Design the seat that carries a robot arm on a welded cabinet frame. It bolts on after welding and gives the arm a true face. Datum: the arm's vertical axis.

Neighbours:

- Below, two steel pads, 230 mm long across and 40 mm wide, centred 115 mm in front of and behind the axis. Each has M10 threads 95 mm left and right.
- Above, the arm's round foot, 188 mm across, with four M10 threads on a 160 mm circle at 45°. Two 8 mm dowels stick out of it on the same circle, in front and behind. The foot is bolted from below, 15 to 25 mm above the pads.
- The arm's leads come down through the middle and need 60 mm.

Loads: 300 N m of tilt held, 600 N m at peak. The seat may tilt by no more than 0.5 mrad at 300 N m. One per robot, 100 a year.

Stiffness decides this part. It spans 230 mm between the pad bolts and is weakest across its middle, where an 80 mm lead hole leaves 150 mm of width. With 19 mm of steel there, 300 N m tilts the foot by about 0.33 mrad. Aluminium would tilt three times as far and miss the limit. At 600 N m the stress is about 33 MPa.

The blank is laser-cut from 20 mm S235, 230 × 270 mm, so that it covers both pads. Rolled plate is not flat enough for an arm, so a seat 192 mm across is milled 1 mm deep. The 188 mm foot drops in with 2 mm to spare all round.

Two close 8 mm holes take the dowels and set the arm's direction. The M10 holes are 11 mm, so they don't fight the dowels. Four 6.6 mm holes outside the seat screw the plate to the machine table while it is milled.

The part in FreeCAD (millimetres):

```python
"""Arm plate."""

import math

import FreeCAD as App
import Part
from FreeCAD import Vector

ARM_Y = -270
FOOT_D = 188
FOOT_PCD = 160
CLEAR = {2.5: 2.9, 3: 3.4, 4: 4.5, 5: 5.5, 6: 6.6, 8: 9, 10: 11}
SLIP = 0.02
RAIL_W = 40
POST_Y = 385
MID_Y = -155
ARM_PLATE_W = 230
ARM_PLATE_T = 20
SEAT_DEPTH = 1
ARM_BOLT_X = 95


def polar(r, angle):
    return r * math.cos(math.radians(angle)), r * math.sin(math.radians(angle))


def circle_of(pcd, count, start=0):
    return [polar(pcd / 2, start + 360 * k / count) for k in range(count)]


def grid(xs, ys):
    return [(x, y) for x in xs for y in ys]


def both(v):
    return -v, v


def drill(shape, top, points, d, depth):
    tools = [Part.makeCylinder(d / 2, depth, Vector(x, y, top - depth)) for x, y in points]
    return shape.cut(tools)


def slab(w, h, r, height):
    box = Part.makeBox(w, h, height, Vector(-w / 2, -h / 2, 0))
    corners = [e for e in box.Edges if e.BoundBox.ZLength > height / 2]
    return box.makeFillet(r, corners)


def foot_bolts():
    return circle_of(FOOT_PCD, 4, 45)


def foot_dowels():
    return circle_of(FOOT_PCD, 2, 90)


ARM_PLATE_CLAMPS = grid(both(100), both(75))  # tooling holes
ARM_PLATE_BOLTS = grid(both(ARM_BOLT_X), (-POST_Y - ARM_Y, MID_Y - ARM_Y))


def make_arm_plate():
    plate = slab(ARM_PLATE_W, POST_Y + MID_Y + RAIL_W, 15, ARM_PLATE_T)
    top = ARM_PLATE_T
    plate = drill(plate, top, [(0, 0)], FOOT_D + 4, SEAT_DEPTH)
    plate = drill(plate, top, [(0, 0)], 80, ARM_PLATE_T)
    plate = drill(plate, top, foot_bolts() + ARM_PLATE_BOLTS, CLEAR[10], ARM_PLATE_T)
    plate = drill(plate, top, foot_dowels(), 8 + SLIP, ARM_PLATE_T)
    plate = drill(plate, top, ARM_PLATE_CLAMPS, CLEAR[6], ARM_PLATE_T)
    return plate


result = make_arm_plate()
Part.show(result)
```
